Two equal supports hold a glass vessel level inside an RF coil. Radii and heights are from the vessel's axis.
- Vessel: 82 mm across, radius scatter 0.8, on four felt pads in each support. Pads are 16 long, 12 wide and 10 thick, squeezed by 1.5.
- Deck: 78 below.
- Coil side: a guard tube, 90 across, enters 2.5 mm and needs 0.5 play round it and at its end. Strips 3 thick, above and below, enter 8 mm and reach radius 51.
- Far side of the rear support: a guard cup with a 112 mm flange, screwed on 50 to each side.
- The sleeved coil, at up to several hundred volts, passes within 1 mm of the coil side.
- Electronics begin 56.5 to the right.
- Load: up to 10 N down, and 20 N along the axis when the vessel is moved. About 70 °C.
- 800 a year.

With a sleeved live coil less than 1 mm away, the support has to insulate; it must also stay stiff when warm and hold threads. Phenolic laminate does so, and is milled from 15 mm sheet. That thickness is the pad's 12 mm plus a 3 mm recess for the guard tube.

The pads sit on the diagonals. The lower two cradle the glass, while top and bottom stay free for the strips' slots, and the sides for the cup's threads. Pocket floors lie at 41 + 10 - 1.5 = 49.5 mm radius. The pockets run 5 mm past each pad end, so the cutter's corner radius doesn't lift the felt.

The 85 mm bore clears the largest vessel by 0.7 mm. An outer radius of 56 mm stays inside the electronics' limit and leaves 5.8 mm behind the pockets.

The ring runs down into a 70 mm wide foot, tapped M4 from below. Both supports are one part; the cup's threads are idle in the front one.

CAD program (FreeCAD, mm):

```python
"""Chamber support. A ring on a foot, about the chamber's axis z, with seats for the felt pads. Guard tube and coil strips go into the face at +z"""

import math
import FreeCAD as App
import Part
from FreeCAD import Vector

TAP_DRILL = {3: 2.5, 4: 3.3}
AXIS_Z = 140
CHAMBER_BORE = 76
GLASS_T = 3
DECK_Z = 62
SUPPORT_T = 15
SUPPORT_R = 56
SUPPORT_FOOT = 70
SUPPORT_BORE = 85
GUARD_D = 90
GUARD_SEAT = 3
GUARD_PLAY = 0.5
CUP_SCREW_R, CUP_THREAD_L, CUP_DRILL_L = 50, 9, 11
FELT_L = 16
FELT_T = 10
FELT_RUN_OUT = 5
FELTS = 4
FELT_SQUEEZE = 1.5  # the tube's radius scatters by 0.8 at most
FELT_SEAT = CHAMBER_BORE / 2 + GLASS_T + FELT_T - FELT_SQUEEZE
SUPPORT_SCREW_Y, SUPPORT_THREAD_L, SUPPORT_DRILL_L = 18, 12, 15
COMB_T = 3
TENON_R = 51
TENON_L = 8
COMB_SLOT, COMB_SLOT_L = COMB_T + 0.2, TENON_L + 0.5

X, Y, Z = Vector(1, 0, 0), Vector(0, 1, 0), Vector(0, 0, 1)
bottom, top = -SUPPORT_T / 2, SUPPORT_T / 2


def felt_seats():
    length, width = 4 * FELT_RUN_OUT, FELT_L + 2 * FELT_RUN_OUT
    seat = Part.makeBox(length, width, SUPPORT_T, Vector(FELT_SEAT - length, -width / 2, bottom))
    corners = [e for e in seat.Edges if e.BoundBox.ZLength > SUPPORT_T / 2]
    seat = seat.makeFillet(FELT_RUN_OUT, corners)
    return [seat.rotated(Vector(), Z, (i + 0.5) * 360 / FELTS) for i in range(FELTS)]


seats = felt_seats()
drop = AXIS_Z - DECK_Z
lean = math.acos(SUPPORT_R / math.hypot(SUPPORT_FOOT / 2, drop)) - math.atan2(drop, SUPPORT_FOOT / 2)
x, y = SUPPORT_R * math.cos(lean), SUPPORT_R * math.sin(lean)

points = [
    Vector(-x, y, bottom),
    Vector(-SUPPORT_FOOT / 2, -drop, bottom),
    Vector(SUPPORT_FOOT / 2, -drop, bottom),
    Vector(x, y, bottom),
]
arc = Part.Arc(points[-1], Vector(0, SUPPORT_R, bottom), points[0]).toShape()
outline = Part.Wire(Part.makePolygon(points).Edges + [arc])
support = Part.Face(outline).extrude(Z * SUPPORT_T)
support = support.cut(Part.makeCylinder(SUPPORT_BORE / 2, SUPPORT_T, Vector(0, 0, bottom)))
for seat in seats:
    support = support.cut(seat)

support = support.cut(Part.makeCylinder(GUARD_D / 2 + GUARD_PLAY, GUARD_SEAT, Vector(0, 0, top - GUARD_SEAT)))

r = COMB_SLOT / 2
floor = top - COMB_SLOT_L
a, b = Vector(r, -TENON_R, floor), Vector(r, TENON_R, floor)
c, d = Vector(-r, TENON_R, floor), Vector(-r, -TENON_R, floor)
slot = Part.Wire([
    Part.LineSegment(a, b).toShape(),
    Part.Arc(b, Vector(0, TENON_R + r, floor), c).toShape(),
    Part.LineSegment(c, d).toShape(),
    Part.Arc(d, Vector(0, -TENON_R - r, floor), a).toShape(),
])
support = support.cut(Part.Face(slot).extrude(Z * COMB_SLOT_L))

for s in (-1, 1):
    p = Vector(s * CUP_SCREW_R, 0, bottom)
    support = support.cut(Part.makeCylinder(3 / 2, CUP_THREAD_L, p, Z))  # M3
    support = support.cut(Part.makeCylinder(TAP_DRILL[3] / 2, CUP_DRILL_L, p, Z))

for s in (-1, 1):
    p = Vector(s * SUPPORT_SCREW_Y, -drop, 0)
    support = support.cut(Part.makeCylinder(4 / 2, SUPPORT_THREAD_L, p, Y))  # M4
    support = support.cut(Part.makeCylinder(TAP_DRILL[4] / 2, SUPPORT_DRILL_L, p, Y))

result = support.removeSplitter()
Part.show(result)
```
